The power section of a robot sits in a sheet housing that is open at its top and rear. Design the piece that closes both; 3,000 a year. Datum: shoulder axis at bench level, x forward, z up, mm.

- Housing sides: 128 wide, front at x 64 with 12 mm corners. Their top edge is level at z 462.5 back to x −74, then falls at 30° to the rear at x −157. The edge is rounded to 8 mm at the knee and 20 mm at the rear corner.
- M4 threads: on top at (−39, ±55), (23, ±55); at the rear at y ±55, z 387.5.
- Base casting: M3 at the rear, y ±36, z 268.5. Another panel ends at z 262.5.
- On top: M32 conduit fitting at (0, 0), 22 mm lamp at (−35, 31), lamp-board bracket with M4 threads at (43, ±36).
- Earth point M4 at the rear, y −10, z 345.
- 30 W must leave without a fan: 15 cm² of inlet low down, 30 cm² of outlet high up. IP20.

One strip of 1.5 mm DC01 steel, bent twice, closes top, slope and rear without a seam. Its inner bend radii are 8 mm at the knee and 20 mm at the rear shoulder; the larger one is rolled.

Air decides the openings. Eleven slots of 5 x 30 mm at z 300 give 15.9 cm² of inlet. Two rows of eleven on the slope give 31.8 cm² of outlet, well above the inlet, so warm air rises through the housing. At 5 mm wide they keep fingers out.

The top carries the conduit fitting in a 32.5 mm hole on the axis, between the four top screws. Two more screws at the rear and two into the casting hold the long back flat.

The rear ends at z 263, 0.5 mm above the panel below, so either comes off alone. The blank's edges are brushed, and it is powder coated after bending. The earth point's 4 mm hole and the sheet round it inside are masked, since the pressed-in stud and the earth wire's lug need bare metal.

The part in CadQuery (millimetres):

```python
"""Housing lid."""

from math import cos, radians, sin, tan
import cadquery as cq


def slope(angle):
    return tan(radians(angle))


def both_sides(*places):
    return [(x, side * y) for x, y in places for side in (-1, 1)]


TOP_Z = 464
CLEARANCE = {3: 3.4, 4: 4.5, 5: 5.5, 6: 6.6, 8: 9.0}
PED_REAR = -157
LID_FOOT_SCREWS = [(side * 36, 268.5) for side in (-1, 1)]  # y, z
HOUSING_HALF = 64
HOUSING_FRONT = 64
HOUSING_CORNER = 12
LID_SHEET, LID_KNEE, LID_SLOPE, LID_RADII, LID_FOOT_Z = 1.5, -74, 30, (8, 20), 263
AIR_SLOT = (5, 30)
AIR_SLOT_PITCH = 10
LID_SLOTS = 11
REAR_INLET_Z = 300
SLOPE_OUTLETS = (26, 62)
REAR_TAB = (379, 396)
LID_SCREWS, LIGHT_SCREWS = both_sides((-39, 55), (23, 55)), both_sides((43, 36))
REAR_TAB_SCREWS = both_sides((sum(REAR_TAB) / 2, 55))  # z, y
LAMP_AT, LAMP_HOLE = (-35, 31), 22.4
LID_EARTH = (-10, 345)
FITTING_THREAD = 32


def lid_line(depth):
    """The lid's side view so far under its outer face: front, knee, shoulder, foot."""
    rear = PED_REAR - LID_SHEET
    shoulder = TOP_Z - (LID_KNEE - rear) * slope(LID_SLOPE)
    return [
        (HOUSING_FRONT, TOP_Z - depth),
        (LID_KNEE + depth * slope(LID_SLOPE / 2), TOP_Z - depth),
        (rear + depth, shoulder - depth * slope(45 - LID_SLOPE / 2)),
        (rear + depth, LID_FOOT_Z),
    ]


def lid_block(depth):
    """All that lies under the lid line at this depth, with its bends rounded."""
    line = lid_line(depth)
    block = (
        cq.Workplane("XZ")
        .polyline(line + [(HOUSING_FRONT, LID_FOOT_Z)])
        .close()
        .extrude(HOUSING_HALF, both=True)
    )
    for (x, z), radius in zip(line[1:3], LID_RADII):
        bend = cq.selectors.NearestToPointSelector((x, 0, z))
        block = block.edges(bend).fillet(radius + LID_SHEET - depth)
    return block


def air_slots(face, count):
    """Cutters for a row of slots along the face's x."""
    width, length = AIR_SLOT
    return (
        face.rarray(AIR_SLOT_PITCH, 1, count, 1)
        .slot2D(length, width, 90)
        .extrude(-LID_SHEET)
    )


# bent sheet
lid = lid_block(0).cut(lid_block(LID_SHEET))
lid = lid.edges("|Z").edges(">X").fillet(HOUSING_CORNER)

# top: fitting, lamp and screws
lid = lid.cut(
    cq.Workplane("XY", origin=(0, 0, TOP_Z))
    .circle(FITTING_THREAD / 2 + 0.25)
    .moveTo(*LAMP_AT)
    .circle(LAMP_HOLE / 2)
    .pushPoints(LID_SCREWS + LIGHT_SCREWS)
    .circle(CLEARANCE[4] / 2)
    .extrude(-LID_SHEET)
)

# air slots in the rear and the slope
lid = lid.cut(
    air_slots(cq.Workplane("YZ", origin=(PED_REAR, 0, REAR_INLET_Z)), LID_SLOTS)
)
knee = cq.Plane(
    origin=(LID_KNEE, 0, TOP_Z),
    xDir=(0, 1, 0),
    normal=(-sin(radians(LID_SLOPE)), 0, cos(radians(LID_SLOPE))),
)
for down in SLOPE_OUTLETS:
    lid = lid.cut(air_slots(cq.Workplane(knee).center(0, down), LID_SLOTS))

# rear: tab screws, foot screws and earth
lid = lid.cut(
    cq.Workplane("YZ", origin=(PED_REAR, 0, 0))
    .pushPoints([(y, z) for z, y in REAR_TAB_SCREWS])
    .circle(CLEARANCE[4] / 2)
    .pushPoints(LID_FOOT_SCREWS)
    .circle(CLEARANCE[3] / 2)
    .pushPoints([LID_EARTH])
    .circle(4 / 2)
    .extrude(-LID_SHEET)
)

result = lid
```
